A Bowden conduit of 8 mm outside diameter lies in a half-round trough and has to be held there by clamps that a researcher can remove with a small key; this part is one such clamp. The trough is half of a tube 16 mm in diameter, its flat face 0.5 mm behind the conduit's axis, with M2 threads 6 mm to each side of the axis and 4.8 mm of metal behind the face. The screws are M2 × 6 with heads 3.8 mm across. The conduit's thrust goes into a shoulder at the trough's end, so the clamp only has to grip and keep the conduit from lifting out. It sits behind the calf, where edges shouldn't catch clothing. 80 a year.

The natural shape is the missing half of the trough: 16 mm outside, 8 mm bore, so the outline runs on without a step. I turn it as a ring in 7075-T6 and mill it to just under a half.

The cut is 0.5 mm short of the axis. With the trough's own 0.5 mm, that leaves a 1 mm gap, so the screws squeeze the conduit and not the two faces.

The screw holes are 2.2 mm, 6 mm from the axis, with 4.2 mm recesses for the heads. The recess floor is 2.5 mm from the axis, which leaves 2 mm of metal under each head. A 6 mm screw then crosses 2 mm of cap and 1 mm of gap and has 3 mm in the thread. The recess leaves about 0.6 mm of wall to the bore, enough for a light clamp. On the outside it runs out through the round, so the rims of the heads still show there, and stand up to 1.1 mm proud of it. Bare, they would catch clothing, and so would sharp edges on the clamp itself. So its outer edges are rounded, by 0.5 mm at the ends and 0.7 mm along the gap, and each clamp, whenever it is screwed down, gets a fresh turn of 19 mm cloth tape over the heads and their recesses, which peels off when the key is wanted. To bury the heads instead, the clamp would have to be over 18 mm across, and would overhang the trough by more than 1 mm on each side.

A length of 8 mm covers the recesses with nearly 2 mm at each end.

The part in CadQuery (millimetres):

```python
"""Conduit cap."""

import math
import cadquery as cq

conduit_d = 8
holder_d = 16
cap_l = 8
cap_gap = 0.5
cap_seat = 2.5
cap_screw_y = 6
cap_hole_d, cap_recess_d = 2.2, 4.2
cap_end_r, cap_side_r = 0.5, 0.7  # outer edges; the sides' is wider, so that the ends' can run on round it

outer_y = math.sqrt((holder_d / 2) ** 2 - cap_gap**2)
inner_y = math.sqrt((conduit_d / 2) ** 2 - cap_gap**2)
screws = [(-cap_screw_y, 0), (cap_screw_y, 0)]

cap = (
    cq.Workplane("XY", origin=(0, 0, -cap_l / 2))
    .moveTo(cap_gap, -outer_y)
    .threePointArc((holder_d / 2, 0), (cap_gap, outer_y))
    .lineTo(cap_gap, inner_y)
    .threePointArc((conduit_d / 2, 0), (cap_gap, -inner_y))
    .close()
    .extrude(cap_l)
)
cap = cap.edges("|Z").edges("<Y or >Y").fillet(cap_side_r)
cap = cap.faces(">X").edges("%CIRCLE").fillet(cap_end_r)

holes = cq.Workplane("YZ").pushPoints(screws).circle(cap_hole_d / 2).extrude(holder_d)
recesses = (
    cq.Workplane("YZ", origin=(cap_seat, 0, 0))
    .pushPoints(screws)
    .circle(cap_recess_d / 2)
    .extrude(holder_d)
)
cap = cap.cut(holes).cut(recesses)  # the heads stand out of the round here, under cloth tape

result = cap
```
